A steel control box in a vehicle's ventilated bay must keep out spray to IP65, and this part closes the joint between its wall and its flat lid. The wall's rim, centred on the datum, measures 120 x 220 mm outside, is 5 mm wide and has 10 mm outer corner radii; four hexagonal posts, 10 mm across flats, stand 72 mm to each side and 80 mm fore and aft, and hold the lid 4 mm above the rim. The lid comes off for service and must seal again, and 120 boxes are built a year.

The posts fix the gap at 4 mm, so the gasket's free thickness decides the squeeze. I take 6 mm foam: pressed to 4 mm it gives up a third, enough to follow an uneven rim, and the screws can't crush it further.

The foam is closed-cell, since an open one would soak through. It is self-adhesive and stays on the lid when that comes off, so it meets the rim in the same place again.

The ring is 126 x 226 mm outside and 11 mm wide. It overlaps the 5 mm rim by 3 mm on both sides, which allows for a lid that goes on slightly out of place. Its outer edge stays at least 3 mm clear of the posts.

Cutting it in one piece by laser leaves no joint to leak, and at 120 a year it needs no die.

The part in build123d (millimetres):

```python
"""Lid gasket. Drawn free; the lid's posts set its squeeze."""

from build123d import *

LID_POST_L = 50
GASKET_T, GASKET_SQUEEZE, GASKET_OVER = 6, 2, 3
BOX = (120, 220, LID_POST_L - GASKET_T + GASKET_SQUEEZE)
BOX_WALL = 5
BOX_R = 10

with BuildPart() as gasket:
    with BuildSketch():
        RectangleRounded(BOX[0] + 2 * GASKET_OVER, BOX[1] + 2 * GASKET_OVER, BOX_R + GASKET_OVER)
        offset(amount=-BOX_WALL - 2 * GASKET_OVER, mode=Mode.SUBTRACT)
    extrude(amount=GASKET_T)

result = gasket.part
```
